Two of these are the pivots of a clamp robot's arms; the third props its circuit board. Heights are from the underside of the arm's gear.

- Gear: 0 to 7.8 mm, gripping a cross section 4.7 mm across with 1.8 mm ribs.
- Bush: 8 to 16 mm, gripping the same section.
- Fixed beam: 16 to 23.8 mm, with a round 4.9 mm hole in which the pivot turns, dry.
- Second bush: 23.9 to 31.9 mm.

The gear's teeth and the arm's grip together push sideways with up to 15 N at 3.9 mm height. The arm is pinned to the gear, so no torque passes through the pivot. It swings 67 degrees at 20 degrees a second.

As a prop, the piece stands in a space 32.0 mm high and carries three bushes. Pupils push the bushes on by hand. Yearly need: 60,000.

The 32.0 mm space under the board sets the length: 31.8 mm, which also ends within 0.1 mm of the end of the pivot's second bush.

The section is the given cross, 4.7 mm over ribs of 1.8 mm. It keys the gear and bushes, while its four rounded rib ends run in the round hole with 0.2 mm of play.

Bending is the real load. From the gear's middle to the beam's middle is 16 mm, so the moment is 15 x 16 = 240 N mm. The cross has a section modulus of about 6.7 mm3, which gives 36 MPa. Acetal yields above 60 MPa and slides dry in a plastic beam, so no metal shaft or bearing is needed.

The axle is injection moulded and gated on one end face, which keeps the gate's mark off the running ribs. Both ends have a 0.5 mm chamfer, so a child can start a tight bush straight.

The model, in build123d:

```python
"""Axle 4, along z with its middle at z = 0; the underside of the arm's gear, height 0 in the brief, is at z = -15.9."""

from functools import cache
from build123d import *

PITCH = 8
AXLE_D, AXLE_RIB, AXLE_LEAD = 4.7, 1.8, 0.5


def turned(*outline):
    """A solid of revolution about z, from (radius, z) corners."""
    with BuildPart() as part:
        with BuildSketch(Plane.XZ):
            with BuildLine():
                Polyline(*outline, close=True)
            make_face()
        revolve(axis=Axis.Z)
    return part.part


def cross(across, rib):
    with BuildSketch() as sketch:
        Rectangle(2 * across, rib)
        Rectangle(rib, 2 * across)
        Circle(across / 2, mode=Mode.INTERSECT)
    return sketch.sketch


@cache
def axle(length):
    """A cross axle from z = 0 up, both ends chamfered."""
    r = AXLE_D / 2
    with BuildPart() as part:
        extrude(cross(AXLE_D, AXLE_RIB), amount=length)
        add(turned((0, 0), (r - AXLE_LEAD, 0), (r + 1, AXLE_LEAD + 1), (r + 1, length - AXLE_LEAD - 1), (r - AXLE_LEAD, length), (0, length)), mode=Mode.INTERSECT)
    return part.part


pitches = 4

length = pitches * PITCH - 0.2
with BuildPart() as part:
    with Locations((0, 0, -length / 2)):
        add(axle(length))

result = part.part
```
